This wheel turns around a fixed boss in a servo gearbox and drives a pinion fixed in it higher up. Heights are from the underside of its toothed rim.

The boss is 6.6 mm across up to z = 1.2 and 4.4 mm up to z = 3. The pinion's stub, Ø3.83, occupies z = 3 to 6.2. The driving pinion has 12 teeth of module 0.3, 20°, shift +0.6, at 8.6 mm distance, with full teeth up to z = 1.1. Another gear passes 5.6 mm from the axis above z = 1.7, and a wheel covers everything at z = 6.7. At stall the part carries 0.25 N·m. It runs in grease, and we need 50,000 a year.

The teeth have to be low and the hub high, with a boss between them, so the wheel takes the shape of a hat. The crown is 9.2 mm outside and 7.4 mm inside. That clears the boss by 0.4 mm and the passing gear by 1 mm. Its roof, 3 mm thick, grips the stub in a 3.8 mm bore, 0.03 mm tight.

45 teeth of module 0.3 with the pinion's 12 would want 8.55 mm between centres. A shift of −0.43 against the pinion's +0.6 makes up the 0.05 mm. The rim is 1.2 mm thick, enough for the 37 N at the teeth and still 0.5 mm below the gear above.

It is turned and hobbed in 16MnCr5. Only the teeth are case-hardened, and the roof stays soft for the press.

The part in FreeCAD (millimetres):

```python
"""Second wheel."""

import math
import FreeCAD as App
import Part
from FreeCAD import Vector

PRESSURE_ANGLE, SHIFT, TOPPING = 20, 0.5, 0.1  # the pinions' tips are turned down to keep a land
THINNING, LAST_THINNING = 0.03, 0.02  # off each tooth: 0.45 degrees at the output, and about 0.25 more from the pins' play
HARD_COAT = 0.025  # anodised on the first wheel: half of it grows out of each flank, so its teeth are cut this much thinner


class Gear:
    def __init__(self, module, teeth, shift, face, thinning=THINNING):
        self.module = module
        self.teeth = teeth
        self.shift = shift
        self.face = face
        self.thinning = thinning


FIRST_WHEEL = Gear(0.3, 48, -SHIFT, 1, THINNING + HARD_COAT)
FIRST_PINION, SECOND_WHEEL = Gear(0.3, 12, 0.6, 2.2), Gear(0.3, 45, -0.43, 1.2)  # shifted out to 8.6 between centres
THIRD_PINION = Gear(0.5, 9, SHIFT, 5, LAST_THINNING)


def tip_r(gear):
    return gear.module * (gear.teeth / 2 + 1 + gear.shift - (TOPPING if gear.shift > 0 else 0))


def root_r(gear):
    return gear.module * (gear.teeth / 2 - 1.25 + gear.shift)


GEAR_GAP = 0.5
SMALL_STUB = 3.8
HAT_D, HAT_BORE, HAT_ROOF = 9.2, 7.4, 3
FLANGE_T = 0.3
DECK_Z = 22.8
DECK_T = 1.8
DECK_TOP = DECK_Z + DECK_T
FIRST_Z = DECK_TOP + FLANGE_T
SECOND_Z = FIRST_Z + FIRST_WHEEL.face + GEAR_GAP
THIRD_Z = FIRST_Z + FIRST_WHEEL.face + FIRST_PINION.face
THIRD_WHEEL_Z = THIRD_Z + THIRD_PINION.face
HAT_TOP = THIRD_WHEEL_Z - GEAR_GAP
HAT_H = HAT_TOP - SECOND_Z


def polar(r, angle):
    return Vector(r * math.cos(angle), r * math.sin(angle), 0)


def teeth(gear):
    """Involute teeth, the first on +X."""
    alpha = math.radians(PRESSURE_ANGLE)
    pitch_r = gear.module * gear.teeth / 2
    base, root, tip = pitch_r * math.cos(alpha), root_r(gear), tip_r(gear)
    thickness = gear.module * (math.pi / 2 + 2 * gear.shift * math.tan(alpha)) - gear.thinning

    def half(r):
        roll = math.acos(min(base / r, 1))
        return thickness / (2 * pitch_r) + math.tan(alpha) - alpha - math.tan(roll) + roll

    def spline(points):
        curve = Part.BSplineCurve()
        curve.interpolate(points)
        return curve.toShape()

    foot, step = max(base, root), 2 * math.pi / gear.teeth
    radii = [foot + (tip - foot) * f for f in (0, 0.15, 0.4, 0.7, 1)]
    edges = []
    for k in range(gear.teeth):
        at = k * step
        rising = [polar(r, at - half(r)) for r in radii]
        falling = [polar(r, at + half(r)) for r in reversed(radii)]
        root_start, root_end = polar(root, at + half(foot)), polar(root, at + step - half(foot))
        if foot > root:
            edges.append(Part.LineSegment(polar(root, at - half(foot)), rising[0]).toShape())
        edges.append(spline(rising))
        edges.append(Part.Arc(rising[-1], polar(tip, at), falling[0]).toShape())
        edges.append(spline(falling))
        if foot > root:
            edges.append(Part.LineSegment(falling[-1], root_start).toShape())
        edges.append(Part.Arc(root_start, polar(root, at + step / 2), root_end).toShape())
    return Part.Face(Part.Wire(edges))


wheel = teeth(SECOND_WHEEL).extrude(Vector(0, 0, SECOND_WHEEL.face))
wheel = wheel.fuse(Part.makeCylinder(HAT_D / 2, HAT_H))
wheel = wheel.cut(Part.makeCylinder(HAT_BORE / 2, HAT_H - HAT_ROOF))
wheel = wheel.cut(Part.makeCylinder(SMALL_STUB / 2, HAT_H + 2, Vector(0, 0, -1)))

result = wheel.removeSplitter()
Part.show(result)
```
